Each rear arm of a folding farm drone lies alongside the body for transport. A holder on the frame keeps it from swinging out on rough tracks.

The arm is a carbon tube 46 mm across, held 172 mm from its hinge; the motor at its end sits 735 mm from the hinge. The frame offers a flat seat with two M4 threads 16 mm apart along the tube. Midway between them it is 46 mm from the tube's axis, and it leans 0.6° to that axis, nearer toward the motor. The arm swings in square to that seat, from the open side.

- A pull of about 30 N at the motor should free the arm, and less should not.
- No tools, no loose parts.
- The tube's surface must not be scored.
- Sun, rain and dust.
- 40,000 a year, one part for both sides.

The holder sits close to the hinge, so the leverage is poor: 30 N at the motor is 30 × 735 / 172 = 128 N here. That calls for a stiff snap ring, moulded in PA6-GF30.

The jaws are 42 mm long. At the hinge end they are 4.5 mm thick, round a 46.2 mm bore; the mould's draft thins them to 3.6 mm and widens the bore to 47.1 mm at the other end. Rounded 5 mm lips close the mouth to about 41 mm and slide over the carbon without an edge. Each jaw opens 2.65 mm over some 35 mm, a strain of about 1.5%. The force is an estimate to be tested.

A neck 17 mm wide carries the ring out to its seat. Radii of 2.25 mm ease the corners where the jaws leave it, since they bend there. Two M4 screws sit on a 4 mm floor inside the neck. The ring's back stays closed for stiffness, apart from two 8 mm holes that pass the screw heads and the driver. The part is the same left and right, so it fits either side. Its thicker end must face the hinge, since the draft slants its foot by the same 0.6° as the seat.

CAD program (CadQuery, mm):

```python
"""Rear arm clip. The origin is on the tube's axis, midway between the screws; x points out of the mouth, z along the tube from hinge to motor."""

import math
import cadquery as cq


def polar(radius, angle):
    return radius * math.cos(math.radians(angle)), radius * math.sin(math.radians(angle))


PIN_DRAFT = 0.6
CLEAR = {3: 3.4, 3.5: 3.9, 4: 4.5, 5: 5.5, 6: 6.6}  # ISO 273 medium
TUBE_D = 46
CLIP_NECK = 8.5
CLIP_MOUTH = 63
CLIP_LIP_D = 5
STOW_SPAN = (-21, 21)
STOW_T = 4.5
STOW_FOOT = -46
STOW_SEAT = -42
STOW_SCREWS = [(0, -8), (0, 8)]


def lean(depth, angle):
    """How far a face at this angle moves over this depth."""
    return abs(depth) * math.tan(math.radians(angle))


def drafted(x0, x1, y0, y1, radius, z0, z1, draft):
    """A block with round corners that narrows from z0 to z1."""
    inset = lean(z1 - z0, draft)
    bottom = cq.Sketch().rect(x1 - x0, y1 - y0).vertices().fillet(radius)
    top = cq.Sketch().rect(x1 - x0 - 2 * inset, y1 - y0 - 2 * inset).vertices().fillet(radius - inset)
    return (
        cq.Workplane("XY", origin=((x0 + x1) / 2, (y0 + y1) / 2, z0))
        .placeSketch(bottom, top.moved(cq.Location((0, 0, z1 - z0))))
        .loft()
    )


def clip_jaws(d, wall, z0, z1):
    """An open ring with a round lip at each end."""
    r = d / 2 + 0.1
    inset = lean(z1 - z0, PIN_DRAFT)
    ring = (
        cq.Workplane("XZ")
        .polyline([(r, z0), (r + wall, z0), (r + wall - inset, z1), (r + inset, z1)])
        .close()
        .revolve(360 - 2 * CLIP_MOUTH, (0, 0), (0, 1))
        .rotate((0, 0, 0), (0, 0, 1), CLIP_MOUTH)
    )
    lips = (
        cq.Workplane("XY", origin=(0, 0, z0))
        .pushPoints([polar(r + CLIP_LIP_D / 2 + 0.05, s * CLIP_MOUTH) for s in (1, -1)])
        .circle(CLIP_LIP_D / 2)
        .extrude(z1 - z0, taper=PIN_DRAFT)
    )
    return ring.union(lips)


def stow_moulding():
    """Its jaws spring over the folded rear arm and hold it with about 130 N, which is 30 N at the motor."""
    r, slant = TUBE_D / 2, lean(STOW_SPAN[0], PIN_DRAFT)
    z0, z1 = STOW_SPAN
    foot = drafted(STOW_FOOT - slant, -r - 2, -CLIP_NECK, CLIP_NECK, 1, z0, z1, PIN_DRAFT)
    seat = drafted(STOW_SEAT + slant, -r - STOW_T - 0.5, -4.5, 4.5, 0.5, z0, z1, -PIN_DRAFT)
    return (
        clip_jaws(TUBE_D, STOW_T, z0, z1)
        .union(foot)
        # the inside corners between foot and ring
        .edges(cq.selectors.BoxSelector((-r - 5, -CLIP_NECK - 0.5, z0 + 0.1), (-r - 2, CLIP_NECK + 0.5, z1 - 0.1)))
        .fillet(STOW_T / 2)
        .cut(seat)
    )


driver_holes = cq.Workplane("YZ").pushPoints(STOW_SCREWS).circle(8 / 2).extrude(STOW_SEAT + 4)
screw_holes = cq.Workplane("YZ").pushPoints(STOW_SCREWS).circle(CLEAR[4] / 2).extrude(STOW_FOOT - 1)

result = stow_moulding().cut(driver_holes).cut(screw_holes)
```
